- Carries a fogger's basin and pump and two fold-out lamp drives, between four posts.
- Datum (mm): front posts' axis, centreline, top of the posts' support dowels.
- Posts: at 0 and 409; inner faces at ±120; M5 slot nuts 23 up.
- Basin: 176 × 110 body hanging through at 173.5; M4 screws at 93.5, 173.5 and 253.5, ±67.
- Pump: at 311.5, −22; 28 mm motor enters from below; M3 screws ±22 along.
- Lamp drives, hung below: M5 at 185.5 and 253.5, ±84 and ±103. Worst load is 150 N down, 606 from the centreline; each drive's inner edge bears at 76.
- Lamp housings: M4 at 159.5 and 279.5, 23 up, both sides.
- Brake lever: M4 at 337.5 and 409.5, −97.
- Cables: five, up to 5 mm thick, pass through at 37.5, spread over ±67; 1 mm edge strip lines their 150 × 26 slot.
- Filling room: behind 346, within ±85.
- 150 a year.

The lamp drives set the thickness. 150 N at 606 mm, levered about the drive's inner edge at 76, is 80 N m. It twists the strip beside the basin's opening, which with its lip is an open section about 95 mm round. The drive hangs near the opening's rear end, so up to three quarters, 60 N m, goes that way: at 5 mm thick the shear is about 76 MPa. The strip beside the filling room is narrower, about 68 mm round; if the posts take the whole twist, 43 N m runs through it to the rear post, and it sees about as much. At 3 mm both would be at about 210, past the 111 at which this alloy yields in shear.

So I cut the shelf from 5 mm 5052 aluminium and bend both long edges up into 38 mm lips, with a 6.5 mm inside radius. The lips stiffen the strips and take the screws to posts and lamp housings.

The basin's opening is 183 by 117 mm, 3.5 mm clear all round. A 30 mm hole passes the pump's motor, and the rear is cut open for filling. Hands pass that cut-out at each filling, and its edges would be sharp as cut, so I have them broken by 0.3 mm on both faces while the blank is still flat. Basin, pump and lever get clinch nuts, so that each is screwed on from one side. The lamp drives' holes are drilled after bending, because the outer ones lie close to the bends.

The part in FreeCAD (millimetres):

```python
"""Mist shelf. The brief's datum lies at x = -205.5, y = 0, z = 670, the shelf's underside; x runs to the rear, y to the right and z up."""

import FreeCAD as App
import Part
from FreeCAD import Vector

SKIN = 1.5  # aluminium cabinet panels
SIDES = (-1, 1)
SEAM_X0 = -222
SEAM_X1 = 220
CAPSULE_X = 14
BRAKE_LEVER_AT = (168, -97)
BRAKE_LEVER_SIZE = (60, 22, 30)
POST = 30
POST_Y = 135
POST_X = (SEAM_X0 + SKIN + POST / 2, SEAM_X1 - SKIN - POST / 2)
BAY_X0, BAY_X1, BAY_HALF = POST_X[0] + POST / 2, POST_X[1] - POST / 2, POST_Y - POST / 2
SHELF_Z, SHELF_T, SHELF_BEND, SHELF_LIP, SHELF_SCREW_Z = 670, 5, 6.5, 708, 693  # it carries the wings, and 150 N on a tip
FILLER_AT = (165, 38)
BASIN_X = -32
BASIN_SIZE = (176, 110)
BASIN_R = 24
PUMP_AT = (106, -22)
PUMP_PITCH = 44
NICHE_SCREW_X = 60
CLINCH = {3: (4.2, 6.3, 1.5), 4: (5.4, 7.9, 2), 5: (6.4, 8.7, 2), 6: (8.7, 11, 4)}  # self-clinching nuts: hole, body, height
BASIN_SCREWS = [(BASIN_X + x, s * (BASIN_SIZE[1] / 2 + 12)) for x in (-80, 0, 80) for s in SIDES]
PUMP_SCREWS = [(PUMP_AT[0] + a * PUMP_PITCH / 2, PUMP_AT[1], SHELF_Z - 3) for a in SIDES]
DRIVE_SCREWS = [(a * 34, y) for a in SIDES for y in (84, 103)]
CABLE_SLOTS = {"top": (70, 24), "shelf": (150, 26), "tray": (200, 24)}
SHELF_SLOT_X = -168
EAR = 6  # from a module's case to the screws in its ears
Y, Z = Vector(0, 1, 0), Vector(0, 0, 1)
FAR = 1500


def rectangle(x0, x1, y0, y1, r):
    """An upright block with rounded corners."""
    block = Part.makeBox(x1 - x0, y1 - y0, FAR, Vector(x0, y0, 0))
    return block.makeFillet(r, [e for e in block.Edges if e.BoundBox.ZLength > FAR / 2])


def centred(x, y, w, h, r):
    return rectangle(x - w / 2, x + w / 2, y - h / 2, y + h / 2, r)


def trough(half, z0, z1, r):
    """A block as long as the shelf, with its two long lower edges rounded."""
    x0, x1 = BAY_X0 - POST, BAY_X1 + POST
    block = Part.makeBox(x1 - x0, 2 * half, z1 - z0, Vector(x0, -half, z0))
    edges = [e for e in block.Edges if abs(e.CenterOfMass.z - z0) < 1e-6 and abs(e.CenterOfMass.y) > half / 2]
    return block.makeFillet(r, edges)


def cable_slot(name, x):
    """An upright block with round ends, its length along y."""
    l, w = CABLE_SLOTS[name]
    r, y = w / 2, (l - w) / 2
    edges = [
        Part.Arc(Vector(x + r, y, 0), Vector(x, y + r, 0), Vector(x - r, y, 0)),
        Part.LineSegment(Vector(x - r, y, 0), Vector(x - r, -y, 0)),
        Part.Arc(Vector(x - r, -y, 0), Vector(x, -y - r, 0), Vector(x + r, -y, 0)),
        Part.LineSegment(Vector(x + r, -y, 0), Vector(x + r, y, 0)),
    ]
    return Part.Face(Part.Wire([e.toShape() for e in edges])).extrude(Z * FAR)


def rods(points, d, way, length):
    """Cylinders that start at the points."""
    return [Part.makeCylinder(d / 2, length, Vector(*p), way) for p in points]


def ear_holes(size):
    """A module has one screw in each ear, or two if it is wide."""
    return [(a * (size[0] / 2 + EAR), y) for a in SIDES for y in ((0,) if size[1] < 60 else (12 - size[1] / 2, size[1] / 2 - 12))]


def both_capsules(points):
    """Points of the right lamp module, in the robot, on the left and on the right."""
    return [(CAPSULE_X + s * x, s * y) for s in SIDES for x, y in points]


NICHE_SCREWS = [(a * NICHE_SCREW_X, BAY_HALF - SHELF_T, SHELF_SCREW_Z) for a in SIDES]
BRAKE_LEVER_SCREWS = [(BRAKE_LEVER_AT[0] + x, BRAKE_LEVER_AT[1] + y) for x, y in ear_holes(BRAKE_LEVER_SIZE)]

h = BAY_HALF
shelf = trough(h, SHELF_Z, SHELF_LIP, SHELF_BEND + SHELF_T)
shelf = shelf.cut(trough(h - SHELF_T, SHELF_Z + SHELF_T, SHELF_LIP + 10, SHELF_BEND))

shelf = shelf.cut([
    centred(BASIN_X, 0, BASIN_SIZE[0] + 7, BASIN_SIZE[1] + 7, BASIN_R + 3.5),
    rectangle(FILLER_AT[0] - 25, 300, -85, 85, 15),  # room to fill the tank; its edges are broken by 0.3 on both faces, which is left undrawn
    cable_slot("shelf", SHELF_SLOT_X),
])

holes = rods([(*PUMP_AT, SHELF_Z)], 30, Z, SHELF_T)
holes += rods(PUMP_SCREWS, CLINCH[3][0], Z, 10)
holes += rods([(x, y, SHELF_Z) for x, y in BASIN_SCREWS + BRAKE_LEVER_SCREWS], CLINCH[4][0], Z, SHELF_T)
holes += rods([(x, y, SHELF_Z) for x, y in both_capsules(DRIVE_SCREWS)], 5.5, Z, SHELF_T)
holes += rods([(x, -h, SHELF_SCREW_Z) for x in POST_X], 5.5, Y, 2 * h)
holes += rods([(CAPSULE_X + x, -h, z) for x, _, z in NICHE_SCREWS], 4.5, Y, 2 * h)
shelf = shelf.cut(holes)

result = shelf
Part.show(result)
```
